A round floor robot feels furniture with the front half of its side wall. Design that wall; 100,000 are needed a year. Datum: floor under the robot's centre, nose -x, z up.

- It slides 4 mm toward +x and rocks 1.3 degrees about x -116, y 0; at full rock it has slid 3 mm there.
- Carrier strip below: top face z 26, with a tongue of outer radius 147.7 up to z 28.5.
- Rear shell: radius 150 at z 26, 1 degree taper, top z 77.5. Its ends stand at x 8 where they meet the outside, slanted 28 degrees. The two walls should look continuous.
- Fixed deck skirt inside: radius 133.4, z 64 to 76.
- Two sprung paddles to push: front faces at x -127, y ±60, z 35 to 37.3; 1 N each.
- Three infrared windows at z 50: 75.8 x 9.8 at the nose, 59.8 x 9.8 on each side at x -61, all with round ends.
- Impact: 1.8 kg at 0.25 m/s. People also lift the robot by it, 18 N.

The wall must match the rear shell, move freely and take daily knocks, so it is a tough ABS moulding, 2.2 mm thick, with the same radius and 1 degree taper.

Its top turns inward to radius 138.5 and then down to z 70. This stiffens the long arc and narrows the moving gap, which stays open from above. The lip clears the deck skirt by about 5 mm, which leaves 1 after the 4 mm push.

The ends carry the shell's 28 degree slant and stop at x = -1. Along x, the gap at the lower edge is 9 mm at rest and 5 mm after a straight push; the draft on the two ends adds 1.2 mm at the top. A glancing hit that also rocks the wall 1.3 degrees moves the nearer end 6.4 mm back and 2.6 mm inward. On the slant that leaves about 1 mm, so the ends still clear.

Two upright ribs at y = ±60 reach back to x = -127 and meet the paddles there. They are 0.8 mm thick at the lower end and thicken upward with 0.3 degrees of draft a side, so they release from the mould; with so little draft, the steel beside them is polished lengthwise. That gives 1.3 mm at the top, six tenths of the wall's 2.2 mm. Ribs of 1 mm with 0.6 degrees would reach 2 mm there, nine tenths of the wall, and leave sink marks on its outside.

The window slots are 76 x 10 and 60 x 10 mm, 0.1 mm clear all round. Each is cut straight ahead or straight sideways, so one slide forms each slot.

The part in OpenSCAD (millimetres):

```openscad
// Bumper.

$fn = 96;
RING_FN = 360;
eps = 0.01;

LEFT = -1;
RIGHT = 1;
SIDES = [LEFT, RIGHT];
WALL = 2;
SKIN = 2.2;
DRAFT = 1;
RIB_DRAFT = 0.6;
BODY_R = 150;
TOP_Z = 78;
RIM_Z = 77.5;
SEAM_Z = 26;
RIM_IN_R = 138.5;
RIM_EDGE = 2.5;
GROOVE_Z = 72.8;
BUMPER_END_X = -1;
END_SLANT = 28;
WINDOW_Z = 50;
WINDOW_H = 10;
NOSE_WINDOW_L = 76;
SIDE_WINDOW_L = 60;
SIDE_WINDOW_X = -61;
PADDLE_X = -124;
PADDLE_Y = 26;
PADDLE_Z = 35;
PADDLE_T = 2.3;
PADDLE_W = 6;
PADDLE_REACH = 34;
PUSH_RIB_T = 0.8;  // thickness at the lower end; the top stays within six tenths of the wall, against sink marks
PUSH_RIB_DRAFT = 0.3;

// The convex outline at z0, widening toward z1.
module flared(z0, z1, draft = DRAFT) {
    hull() {
        translate([0, 0, z0]) linear_extrude(eps) children();
        translate([0, 0, z1 - eps]) linear_extrude(eps)
            offset(delta = (z1 - z0) * tan(draft)) children();
    }
}

function unit(v) = v / norm(v);

// The points of an arc that rounds a corner between its two neighbours.
function blend(before, corner, after, r, steps = 16) =
    let (
        u = unit(before - corner),
        v = unit(after - corner),
        half = acos(u * v) / 2,
        centre = corner + unit(u + v) * r / sin(half),
        from = corner + u * r / tan(half) - centre,
        start = atan2(from[1], from[0]),
        turn = -sign(cross(u, v)) * (180 - 2 * half)
    )
    [for (i = [0 : steps])
        let (a = start + turn * i / steps)
        centre + r * [cos(a), sin(a)]];

// A section of (r, z) points revolved about z.
module turned(section, arc = 360, facing = 0) {
    rotate(facing - arc / 2)
        rotate_extrude(angle = arc, $fn = RING_FN) polygon(section);
}

NOSE = 0;
WINDOWS = [  // side, length, middle
    [NOSE, NOSE_WINDOW_L, 0],
    [LEFT, SIDE_WINDOW_L, -SIDE_WINDOW_X],
    [RIGHT, SIDE_WINDOW_L, SIDE_WINDOW_X]
];

function wall_r(z) = BODY_R - (z - SEAM_Z) * tan(DRAFT);

// All that lies deeper than this under the side wall's face.
module wall_core(depth) {
    low = SEAM_Z - 10;
    high = RIM_Z + 10;
    translate([0, 0, low])
        cylinder(h = high - low, r1 = wall_r(low) - depth, r2 = wall_r(high) - depth, $fn = RING_FN);
}

skin_corner = [wall_r(RIM_Z - SKIN) - SKIN, RIM_Z - SKIN];
wall_in = [BODY_R - SKIN, SEAM_Z];
wall_out = [BODY_R, SEAM_Z];
rim_out = [wall_r(RIM_Z), RIM_Z];
rim_in = [RIM_IN_R, RIM_Z];
lip_in = [RIM_IN_R - 0.2, GROOVE_Z - 2.8];
lip_out = [RIM_IN_R + 1.6, GROOVE_Z - 2.8];
skin_in = [RIM_IN_R + WALL, RIM_Z - SKIN];

RIM_SECTION = concat(
    [skin_in],
    blend(skin_in, skin_corner, wall_in, 1),
    [wall_in, wall_out],
    blend(wall_out, rim_out, rim_in, RIM_EDGE),
    blend(rim_out, rim_in, lip_in, 0.8),
    [lip_in, lip_out]
);

// What lies behind the slanted ends at the two gaps.
module half_plan(end_x) {
    far = BODY_R + 10;
    outer_x = end_x + 10 * tan(END_SLANT);
    inner_x = end_x - 30 * tan(END_SLANT);
    flared(SEAM_Z - 1, TOP_Z + 1, RIB_DRAFT)
        polygon([
            [outer_x, far], [inner_x, far - 40], [inner_x, 40 - far],
            [outer_x, -far], [far, -far], [far, far]
        ]);
}

// A window's outline, extruded straight ahead or straight to its side.
module window_slot(side, length, middle, near = BODY_R - 50, far = BODY_R + 5) {
    rotate(-90 * side)
        translate([-far, 0, 0])
            rotate([90, 0, 90])
                linear_extrude(far - near)
                    translate([middle, WINDOW_Z])
                        hull()
                            for (end = [-1, 1])
                                translate([end * (length - WINDOW_H) / 2, 0])
                                    circle(d = WINDOW_H);
}

rib_y = PADDLE_Y + PADDLE_REACH;
rib_low = SEAM_Z + 4;
rib_x = PADDLE_X - PADDLE_W / 2 - (PADDLE_Z + PADDLE_T - rib_low) * tan(PUSH_RIB_DRAFT);

module ribs() {  // they push the paddles
    intersection() {
        for (side = SIDES)
            flared(rib_low, RIM_Z - 1, PUSH_RIB_DRAFT)
                translate([-BODY_R, side * rib_y - PUSH_RIB_T / 2])
                    square([rib_x + BODY_R, PUSH_RIB_T]);
        wall_core(1);
    }
}

module bumper() {
    difference() {
        union() {
            difference() {
                turned(RIM_SECTION, 200, 180);
                half_plan(BUMPER_END_X);
            }
            ribs();
        }
        for (w = WINDOWS)
            window_slot(w[0], w[1], w[2]);
    }
}

bumper();
```
